- A cast gearbox needs a flat, firm seat on a welded tube base.
- Datum: x from the middle of the gearbox's feet, y from the screw's axis. The rails' tops are 260 mm below that axis, the gearbox's sole 240 mm.
- Rails: closed tubes along y, at x -145 to -65 and 107 to 187. A cross tube joins them at y -540 to -460.
- Gearbox feet: 22 mm thick, six M16 x 40 bolts at x ±116, y -400, -130 and 150. Dowel holes of 16 mm at (-116, -300) and (116, 60).
- Room: x -145 to 167 between two walls; y up to 228.
- Load: about 5.4 kN of weight (estimate), as feed housing and ram tower hang on the gearbox, and a sideways belt pull of up to 3.6 kN, twice the peak of 180 N m / 0.1 m at the motor's pulley.
- The gearbox must return to its place after a repair.
- 120 a year.

The seat has to be flat although it is welded to tubes, and welding pulls a plate out of true. So this is S235 plate, cut to 304 x 725 mm, welded down, and only then faced to 20 mm, tapped and reamed.

All six bolts stand over closed rails, where no nut can be reached, so the plate itself is tapped M16. A 40 mm bolt through a 22 mm foot has 18 mm of thread in it and ends 2 mm above the rail. Those 2 mm are too few for a tap's lead, which takes up to three threads, or 6 mm: in holes that stopped at the rail, the bolts would jam before they clamp. So the drill's full width and the tap run on 6 mm, through the rail's top wall, and the full thread ends 2 mm past the bolt. They go no deeper, because at x 116 the rail's side wall stands under the edge of the holes. The rails' designer is asked for these six holes, M16 and 6 mm deep, cut in one go with the plate's.

Two reamed 16 mm holes take dowels, which bring the gearbox back to the same place. The bolts' clearance holes alone would let it shift, and the belt with it.

A window of 140 x 530 mm between the bolt rows saves about 11.5 kg where nothing is fastened. Its corners have a radius of 30 mm. The plate stays 4 mm clear of the wall at either side.

The part in OpenSCAD (millimetres):

```openscad
// Gearbox bed. Here x = 0 is the far face of the end wall, with the middle of the gearbox's feet at x = -187;
// y = 0 is the screw's axis; z = 0 is the floor, with the screw's axis at z = 510.

$fn = 96;
eps = 0.01;

function both(half, centre = 0) = [centre - half, centre + half];
function mid(pair) = (pair[0] + pair[1]) / 2;
function grid(us, vs) = [for (u = us, v = vs) [u, v]];

FRAME_Z = [110, 250];
DRIVE_X = [-332, 0];
END_WALL_X = [-20, 0];
HOOD_BACK_Y = 228;
BED_Z = [FRAME_Z[1], 270];
CASE_X = [-312, -62];
CASE_BOLTS = grid(both(116, mid(CASE_X)), [-400, -130, 150]);
FOOT_DOWEL = 16;
FOOT_DOWELS = [[mid(CASE_X) - 116, -300], [mid(CASE_X) + 116, 60]];

module rect(us, vs, r) {
    translate([us[0] + r, vs[0] + r])
        offset(r = r)
            square([us[1] - us[0] - 2 * r, vs[1] - vs[0] - 2 * r]);
}

module block(xs, ys, zs, r) {
    translate([0, 0, zs[0]])
        linear_extrude(height = zs[1] - zs[0])
            rect(xs, ys, r);
}

module drill(d, span, spots) {
    for (spot = spots)
        translate([spot[0], spot[1], span[0] - eps])
            cylinder(d = d, h = span[1] - span[0] + 2 * eps);
}

difference() {
    block([DRIVE_X[0] + 4, END_WALL_X[0] - 4], [-500, HOOD_BACK_Y - 3], BED_Z, r = 10);
    block([-250, -110], [-400, 130], [BED_Z[0] - eps, BED_Z[1] + eps], r = 30);
    drill(16, BED_Z, CASE_BOLTS);  // M16, tapped after welding, and 6 mm on through the rails' top walls
    drill(FOOT_DOWEL, BED_Z, FOOT_DOWELS);
}
```
